- Insulation over the roof of an incubator chamber that runs at 4 to 80 °C in a 22 °C room. It carries no load.
- Positions in mm: x from the centreline, y from the cabinet's front face, z from the ground.
- Below: the chamber's roof, top face at z = 1016.2, level with the tops of the side and back insulation, which reach x = ±323.2 and y = 696.2. Cover their joints.
- Above: two steel rails across the cabinet, undersides at z = 1068, at y = 67 to 93 and 679 to 705.
- Through it: a 63.5 tube at (226, 520).
- Rising from the roof: an outlet 32 × 25, 25 high, at (200, 300); a lamp socket 19 across at (-208, 400), with screw tips 49 before and behind it.
- Wires for both come up behind the insulation at x = 187 and -233 and must pass under the rear rail.
- Front left: a door switch at x = -298, z = 1034, reaching back to y = 26, plus its lead. Elsewhere screw tips reach y = 9.5.
- 600 a year.

Between roof and rails there are 51.9 mm, so I take 50 mm rigid PIR foam board. At 0.025 W/mK the roof then loses 0.025 × 0.35 m² × 58 K / 0.05 m = 10 W at 80 °C.

The board reaches over the tops of the side and back insulation, so no joint opens straight upward from the chamber's corners. Its front edge, at y = 14, clears the screw tips.

Only 1.9 mm remain under the rails, too little for mains wires. Two notches in the rear edge, 24 mm wide and 40 mm deep, let them pass under the rear rail. A 45 × 36 mm notch at the front left corner makes room for the door switch and the bend of its lead.

Outlet and lamp each get a 45 mm round well. The outlet's corners measure about 40 mm across, so it fits with room for its wires. A closed-cell foam plug, 45 mm across, 25 mm high and slit for the wires, closes each well above its fitting from z = 1041 to 1066, level with the board's top. In an open well, with the chamber at 4 °C, room air would condense on the bare roof round the outlet's mains terminals or the lamp socket. The plugs are bought, two to a cabinet, and glued in once the wires are through. For the same reason the lamp's screw tips, which stand 5 mm above the roof, get pockets only 10 mm deep from below, with 40 mm of foam left over them. The port tube's hole is 1.5 mm larger than the tube. All but the two pockets is a straight cut through the board, and a router makes everything from the underside in one setting without a mould.

The model, in CadQuery:

```python
"""Roof insulation. x and y are the brief's; z = 0 is the board's underside, 1016.2 above the ground."""

import cadquery as cq

BOTH = (-1, 1)
LINER_T = 1.21
PORT = (226, 520)
PORT_D = 63.5
CHAMBER = 272
REAR = 645
WALL = CHAMBER + LINER_T
SLAB = 50
SLAB_Y = 14
TIP_ROOM = 16
TIP_DEPTH = 10  # the foam left above keeps room air off the cold roof
LAMP = (-208, 400)
OUTLET = (200, 300)
ROOF_WAYS = (LAMP[0] - 25, OUTLET[0] - 13)  # x of their wires
WELL_D = 45  # a foam plug 45 x 25 closes each well above its fitting
LAMP_SCREWS = [(LAMP[0], LAMP[1] + s * 49) for s in BOTH]


def rounded_blocks(points, width, height, r):
    """Blocks as thick as the slab, with round corners, centred on the points."""
    return (
        cq.Workplane("XY")
        .pushPoints(points)
        .rect(width, height)
        .extrude(SLAB)
        .edges("|Z")
        .fillet(r)
    )


slab = (
    cq.Workplane("XY")
    .box(2 * (WALL + SLAB), REAR + LINER_T + SLAB - SLAB_Y, SLAB, centered=(True, False, False))
    .translate((0, SLAB_Y, 0))
    # room for the door switch
    .cut(rounded_blocks([(-WALL - SLAB, SLAB_Y)], 90, 72, 8))
    # the wires pass under the top rail
    .cut(rounded_blocks([(x, REAR + LINER_T + SLAB) for x in ROOF_WAYS], 24, 80, 8))
    .pushPoints([PORT])
    .circle((PORT_D + 1.5) / 2)
    .cutBlind(SLAB)
    .pushPoints([LAMP, OUTLET])
    .circle(WELL_D / 2)
    .cutBlind(SLAB)
    .pushPoints(LAMP_SCREWS)
    .circle(TIP_ROOM / 2)
    .cutBlind(TIP_DEPTH)
)

result = slab
```
